- This cross bar carries the stops that end the bending of a prosthetic knee.
- Datum: the middle of the knee's width. Two aluminium plates, 10 mm thick, have their inner faces 22 mm either side of it, with 6.1 mm through holes in line.
- On each side sit a polyurethane sleeve (bore 7.6 mm, 5.5 mm long, starting 7 mm from the middle) and, outside it, a loose steel sleeve (bore 8.25 mm, 9.2 mm long).
- A damper's rod end, 12 mm wide, moves through the middle. The soft sleeves must not creep towards it.
- Kneeling presses each steel sleeve with 1.9 kN, centred about 16 mm from the middle.
- The bar is caught between the plates at assembly, without screws. Damp air.
- 2,000 a year.

Both ends step down to 5.9 mm spigots that drop into the plates' holes. The shoulders stand 0.1 mm short of each plate, so the plates trap the bar and no fastener is needed. Each spigot is 9.1 mm long and ends inside its plate.

Between the shoulders the bar is 8 mm thick: a press fit for the soft sleeves and a loose one for the steel. A 9 mm collar, 14 mm long, fills the middle and keeps the soft sleeves clear of the rod end.

The spigot's root is the weak section. If the plate bears only at mid-thickness, 1,900 N × 5.1 mm = 9.7 N·m on a 5.9 mm round gives about 480 MPa. That rules out soft stainless, so the bar is 420, hardened to 45 HRC. Every feature is round, and it is turned from both ends.

The part in OpenSCAD (millimetres):

```openscad
// Stop bar.

$fn = 96;

HOLDER_IN = 22;
HOLDER_T = 10;
STOP_BAR_D = 8;
STOP_SPIGOT_D = 5.9;
STOP_COLLAR = 7;
STOP_END = HOLDER_IN + HOLDER_T - 1;
STOP_BAR = both_ends([
    [STOP_SPIGOT_D - 0.8, -STOP_END],
    [STOP_SPIGOT_D, 0.4 - STOP_END],
    [STOP_SPIGOT_D, 0.1 - HOLDER_IN],
    [STOP_BAR_D, 0.1 - HOLDER_IN],
    [STOP_BAR_D, -STOP_COLLAR],
    [STOP_BAR_D + 1, -STOP_COLLAR]  // the collar keeps the two stops clear of the rod eye
]);

// A whole turned profile from its lower half.
function both_ends(half) = concat(
    half,
    [for (i = [len(half) - 1 : -1 : 0]) [half[i][0], -half[i][1]]]
);

// What lies between a turned profile and its axis.
module half_section(profile) {
    polygon(concat(
        [[0, profile[0][1]]],
        [for (p = profile) [p[0] / 2, p[1]]],
        [[0, profile[len(profile) - 1][1]]]
    ));
}

module turn(profile) {
    rotate_extrude() half_section(profile);
}

turn(STOP_BAR);
```
